A jack's handle presses its pumps through a hardened roller, and this pin carries the roller. All positions are from the middle of the jack.

- The roller is a steel tube, 20 mm outside, with a 12.2 mm bore, 73 mm long. It must turn freely.
- Two ears of a cast aluminium yoke hold the pin in 12 mm reamed holes. Their outer faces are about 46 mm from the middle.
- The pumps push with up to 9.1 kN at 20 mm on one side and 1.1 kN at 20 mm on the other. The nearer ear takes 7 kN.
- The pin goes in from one side, past the yoke's leg, and must come out again for service.
- The side plates are 59 mm from the middle.
- Expect grease, dust and damp. 4,000 a year.

Alone across the ears, a 12 mm pin would bend at roughly 900 MPa. It doesn't have to: the roller is a much stiffer tube, bridges the gap itself and loads the pin mainly beside the ears. There the shear is 7,000 / 111 = 63 MPa, with some bending. I still choose 42CrMo4, hardened and tempered, since the roller's ends press on it at every stroke.

The pin is plain, 11.9 mm in diameter, so it slides in from either side and can be ground centreless from bright bar. A head would save one clip but lose that.

A circlip groove at each end, 46.3 mm from the middle, lies just outside the ears. The pin ends 2.8 mm beyond the start of each groove, 98.2 mm long in all, and stays about 10 mm clear of the side plates. Zinc plating keeps rust off.

CAD program (CadQuery, mm):

```python
"""Roller pin."""

import cadquery as cq

PLAY = 0.1  # of a pin in a reamed hole
CLIPS = {12: (11.5, 1), 16: (15.2, 1), 22: (21, 1.2)}  # DIN 471: groove and ring thickness for a shaft
CLIP_END = 2.8
CAM_PIN = 12
EAR_OUT = 46


def make_clip_pin(d, half):
    """A pin with a circlip groove at each end, half from its middle."""
    groove_d, ring = CLIPS[d]
    groove = (
        cq.Workplane("XY", origin=(0, 0, half))
        .circle(d / 2)
        .circle(groove_d / 2)
        .extrude(ring + 0.1)
    )
    return (
        cq.Workplane("XY")
        .circle((d - PLAY) / 2)
        .extrude(half + CLIP_END, both=True)
        .faces("<Z or >Z")
        .edges()
        .chamfer(0.3)
        .cut(groove)
        .cut(groove.mirror("XY"))
    )


result = make_clip_pin(CAM_PIN, EAR_OUT + 0.3)
```
